Please design the arm that turns a shaft's rotation into a 50 mm lift. A robot has four, so we need 800 a year.

Zero is the shoulder of the shaft, 17 mm in diameter. From there a 15 mm end stands out by 11.5 mm, with a 5 × 5 × 10 mm key and an M5 thread in its face. A 20 mm washer and a screw clamp the arm against the shoulder. Screw heads of the bearing housing end 1 mm behind the shoulder.

The other end takes a 10 mm pin, ground for a press fit, with 11 mm of seat and a 13 mm collar on the outer face. A 26 mm roller on the pin is centred 9 mm outside the arm and bears up to 650 N downwards. The arm makes half turns at 15 rpm, and pin and shaft must be parallel.

Half a turn must lift 50 mm, so pin and shaft are 25 mm apart. The arm is 12 mm thick. That is 0.5 mm more than the shaft's end, so the washer clamps the arm and not the shaft. The pin's 11 mm seat also stays inside it, clear of the screw heads behind.

At mid-stroke the key passes 650 × 0.025 = 16 N m. On 2 mm of key height and 7.5 mm of straight length that is about 145 N/mm². With a press fit at the other end, this calls for a strong steel: 42CrMo4, blackened.

The outline is simple enough to laser from plate. Both bores are then reamed in one set-up, which keeps pin and shaft parallel, and the keyway is broached on the side away from the pin. The hub has a radius of 15 mm, which leaves 5.2 mm beyond the keyway. The eye's radius is 11 mm, so it stays behind the roller.

CAD program (CadQuery, mm):

```python
"""Crank."""

import math
import cadquery as cq

stroke = 50
throw = stroke / 2
shaft_end_d = 15
crank_t = 12
crank_hub_r = 15
crank_eye_r = 11
crank_pin_d = 10
KEYWAY = {5: 2.3, 6: 2.8}  # DIN 6885: depth in the hub


def keyway(bore, w, l, z=0):
    """A hub's keyway toward +x."""
    return cq.Workplane("XY", origin=(0, 0, z)).box(bore / 2 + KEYWAY[w], w, l, centered=(False, True, False))


lean = math.asin((crank_hub_r - crank_eye_r) / throw)
u, v = -math.sin(lean), math.cos(lean)
crank = (
    cq.Workplane("XY")
    .moveTo(crank_hub_r * u, -crank_hub_r * v)
    .threePointArc((crank_hub_r, 0), (crank_hub_r * u, crank_hub_r * v))
    .lineTo(crank_eye_r * u - throw, crank_eye_r * v)
    .threePointArc((-crank_eye_r - throw, 0), (crank_eye_r * u - throw, -crank_eye_r * v))
    .close()
    .extrude(crank_t)
)
shaft_bore = cq.Workplane("XY").circle(shaft_end_d / 2).extrude(crank_t)
pin_bore = cq.Workplane("XY").center(-throw, 0).circle(crank_pin_d / 2).extrude(crank_t)
crank = crank.cut(shaft_bore).cut(pin_bore).cut(keyway(shaft_end_d, 5, crank_t))

result = crank
```
